Planet gears in the first two stages of a gearbox each turn on a pin that stands out from one side of a carrier. Design that pin. z = 0 is the carrier's face, and the gear lies in front of it.

- Carrier: 7 mm thick, hole 11.97 H7, countersunk 0.5 mm. The pin must not stand out behind, and nothing but the hole may hold it.
- On the pin: a washer 0.5 thick with a 16.2 mm bore, then a gear 10 mm wide with a 20 mm bore, on a 16 x 20 x 10 needle cage whose rollers run directly on the pin.
- The gear needs 0.1 to 0.2 mm of end play and must not come off.
- A flat plate turns 12.3 mm in front of z = 0. Within that, 27 mm across is free.
- Load: 720 N at mid-gear, 1,440 in an emergency stop, for 20,000 hours.
- 9,000 a year.

Rollers run straight on this pin, so it is 100Cr6, hardened through, with shank, raceway and head ground after turning from bar.

The raceway is 16 mm across and 10.65 long: washer, gear and 0.15 mm of play. A head 24 mm across overlaps the gear's bore by 2 mm a side, so the pin keeps gear, cage and washer by itself. The head is 1.5 mm thick and ends 0.15 mm short of the plate.

The shank steps down to 12.015 mm. The step is pressed against the carrier's face, which sets the raceway's length without gauging, and the fit is nominally 0.045 mm tight. At 6.8 mm long, the shank stays inside the disc.

In an emergency stop the shank bends at 1,440 x 5.6 / 170 = 47 MPa, little for this steel. Fillets of 0.5 mm ease the corners under the head and at the step, where the carrier's countersink makes room.

The model, in CadQuery:

```python
"""Short pin."""

import cadquery as cq

EDGE = 0.5
SMALL_EDGE = 0.3
PRESS = 0.045
FACE_W = (10, 10, 20)  # gear widths, stage by stage; this pin serves the first two
PLANET_PLAY = 0.15
PIN_D, PIN_HEAD_D, PIN_HEAD_T = 16, 24, 1.5  # the head keeps planet, needles and washer on the carrier
SHORT_PIN_HOLE_D = 11.97
SHORT_SHANK_D = SHORT_PIN_HOLE_D + PRESS
PIN_SHANK_D, PIN_FILLET = (SHORT_SHANK_D, SHORT_SHANK_D, PIN_D), 0.5  # this pin is pressed home to its shoulder; the third value is for the third stage's pin, which has no step
PIN_SHANK_L = (6.8, 6.8, 13.5)
WASHER_T = 0.5
RACE_L = [w + WASHER_T + PLANET_PLAY for w in FACE_W]


def inside_corner(part, d, z):
    """The round edge where diameter d meets the shoulder at z."""
    return part.edges("%CIRCLE").filter(lambda edge: abs(2 * edge.radius() - d) + abs(edge.Center().z - z) < 0.001)


stage = 0

shank_d, shank_l, under_head = PIN_SHANK_D[stage], PIN_SHANK_L[stage], -RACE_L[stage]
top = under_head - PIN_HEAD_T

head = cq.Workplane("XY").workplane(offset=top).circle(PIN_HEAD_D / 2).extrude(PIN_HEAD_T).faces("<Z").edges().chamfer(SMALL_EDGE)
race = cq.Workplane("XY").workplane(offset=under_head).circle(PIN_D / 2).extrude(-under_head).faces(">Z").edges().chamfer(SMALL_EDGE)
shank = cq.Workplane("XY").circle(shank_d / 2).extrude(shank_l).faces(">Z").edges().chamfer(EDGE)

pin = head.union(race).union(shank)
pin = inside_corner(pin, PIN_D, under_head).add(inside_corner(pin, shank_d, 0)).fillet(PIN_FILLET)

result = pin
```
